The space bar of our computer needs a cap; we build 100,000 a year. Measure x and y from its middle slider, and z from the key circuit.

The bar has a place 118.75 × 19 mm among the other keys. Three sliders carry it, at x −36, 0 and 36. Their tops are at z 21.5, each with a socket 3 × 2 mm and 4.3 mm deep, and each has an 8.8 mm spring round it. Together the springs push up with about 1.1 N at the bottom of the 3.5 mm stroke. Guides 7.6 mm across reach z 17.7, and the frame's top lies at z 7.8.

A thumb may strike anywhere, at worst with 20 N right at an end. A 1.2 mm wire keeps the bar level: its long run lies at y 5.5, z 12.95, straight to x ±48.5, and has to turn in the cap. Its fixed hooks fill x ±44.4 to ±46.6, up to z 10.2.

The worst blow lands at the end of the top, about 56 mm out and 20 mm beyond the outer slider. That gives 20 × 20 = 400 N·mm. The two long skirts alone, 1.2 mm thick and 9.8 mm deep under the roof, have a section modulus of 38 mm³, so the stress is about 10 MPa. ABS carries that, and the bar needs no ribs.

It is a hollow moulding, 118 mm long at the skirt, with a flat top. Three pegs with crush ribs press into the sliders, and the roof rests on all three stems.

The wire turns in two slit clips at x ±47.7, just outside the fixed hooks. Their bore is 1.35 mm for the 1.2 mm wire, and the 0.9 mm mouth snaps over it. Putting the clips near the ends keeps play in them from becoming much tilt. Blades in the mould free the clips before the cap is pushed off.

The part in FreeCAD (millimetres):

```python
"""Space bar."""

import math

import FreeCAD as App
import Part
from FreeCAD import Vector

DRAFT = 1
PITCH = 19
CAP_GAP = 0.35
CAP_TOP = 23.5
CAP_SKIRT = 11.7
CAP_LEAN = 2.6
CAP_SHIFT = 0.8
CAP_WALL, CAP_ROOF = 1.2, CAP_TOP - 2
FRAME_TOP = 7.8
PEG_L, PEG_W, PEG_H, CRUSH_R, GRIP = 3, 2, 4, 0.25, 0.08  # a cap's peg holds in its slider by four crush ribs
WIRE_D = 1.2
WIRE_BEND = 1.5
WIRE_Y = 5.5
WIRE_DROP = 4.5
BAR_SPAN, BAR_GUIDE = 100, 36
CLIP_T, CLIP_JAW, CLIP_BORE, CLIP_MOUTH, CLIP_SLIT = 1.6, 1.9, 1.35, 0.9, 6.5
WIRE_Z = FRAME_TOP + WIRE_D / 2 + 0.05 + WIRE_DROP


def rounded_rect(length, width, radius, centre):
    """A level rectangular wire with rounded corners."""
    x, y = length / 2 - radius, width / 2 - radius
    corners = [(x, y, 0), (-x, y, 90), (-x, -y, 180), (x, -y, 270)]
    arcs = [
        Part.makeCircle(radius, centre + Vector(cx, cy, 0), Vector(0, 0, 1), start, start + 90)
        for cx, cy, start in corners
    ]
    edges = []
    for i, arc in enumerate(arcs):
        edges.append(Part.makeLine(arcs[i - 1].Vertexes[-1].Point, arc.Vertexes[0].Point))
        edges.append(arc)
    return Part.Wire(edges)


def cap_body(outline, inset, top, skirt=CAP_SKIRT, lean=CAP_LEAN, shift=CAP_SHIFT, corner=1.2):
    """The tapered body of a cap, from its skirt up to top."""
    length, width = outline
    sections = []
    for z in (skirt, top):
        rise = (z - skirt) / (CAP_TOP - skirt)
        margin = CAP_GAP + inset + lean * rise
        sections.append(
            rounded_rect(
                length - 2 * margin,
                width - 2 * margin,
                max(corner - inset, 0.5),
                Vector(0, shift * rise, z),
            )
        )
    return Part.makeLoft(sections, True)


def fillet_top(body, radius):
    """Round the edges of the body's top face."""
    top = max(body.Faces, key=lambda face: face.CenterOfMass.z)
    return body.makeFillet(radius, top.Edges)


def clip_places(span):
    """The free face of each clip's springy jaw."""
    return [(side * ((span - CLIP_T) / 2 - WIRE_BEND), WIRE_Y - CLIP_JAW) for side in (-1, 1)]


def make_peg(x):
    """A peg with rounded upright edges, hanging from the roof."""
    width = PEG_W - 0.3
    peg = Part.makeBox(PEG_L, width, PEG_H, Vector(x - PEG_L / 2, -width / 2, CAP_ROOF - PEG_H))
    return peg.makeFillet(0.3, [e for e in peg.Edges if e.BoundBox.ZLength > PEG_H / 2])


def make_clip(x, y):
    """A clip hanging from the roof, drafted on all four sides."""
    drop = CAP_ROOF - CAP_SKIRT
    draft = drop * math.tan(math.radians(DRAFT))
    a, b = CLIP_T / 2, 6 / 2
    clip = Part.makeWedge(-a, 0, -b, -b + draft, -a + draft, a, drop, b, b - draft, a - draft)
    # the wedge narrows along its y, which is turned to point down
    clip.Placement = App.Placement(Vector(x, y + 3, CAP_ROOF), App.Rotation(Vector(1, 0, 0), -90))
    return clip


def make_cap(outline, stems, span, height=CAP_TOP, wall=CAP_WALL, edge=0.6):
    """A hollow cap with a peg for each slider and two slit clips for the wire."""
    pegs = [make_peg(x) for x in stems]
    rib_x, rib_y = PEG_L / 4, (PEG_W + GRIP) / 2 - CRUSH_R
    ribs = [
        Part.makeCylinder(CRUSH_R, PEG_H, Vector(x + i * rib_x, j * rib_y, CAP_ROOF - PEG_H))
        for x in stems
        for i in (-1, 1)
        for j in (-1, 1)
    ]
    clips = [make_clip(x, y) for x, y in clip_places(span)]
    room = fillet_top(cap_body(outline, wall, CAP_ROOF), 0.3).cut(pegs + ribs).cut(clips)

    jaw = [(0.75, CAP_SKIRT - WIRE_Z), (CLIP_MOUTH / 2, -0.6), (CLIP_MOUTH / 2 - 0.05, CLIP_SLIT)]
    reach = span / 2 - 1
    bore = Part.makeCylinder(CLIP_BORE / 2, 2 * reach, Vector(-reach, WIRE_Y, WIRE_Z), Vector(1, 0, 0))
    points = [
        Vector(-reach, WIRE_Y + y, WIRE_Z + z)
        for y, z in jaw + [(-y, z) for y, z in jaw[::-1]]
    ]
    slit = Part.Face(Part.makePolygon(points + points[:1])).extrude(Vector(2 * reach, 0, 0))
    body = fillet_top(cap_body(outline, 0, height), edge)
    return body.cut(room).cut([bore, slit]).removeSplitter()


BAR_CELL = (6.25 * PITCH, PITCH)

result = make_cap(BAR_CELL, stems=(-BAR_GUIDE, 0, BAR_GUIDE), span=BAR_SPAN)
Part.show(result)
```
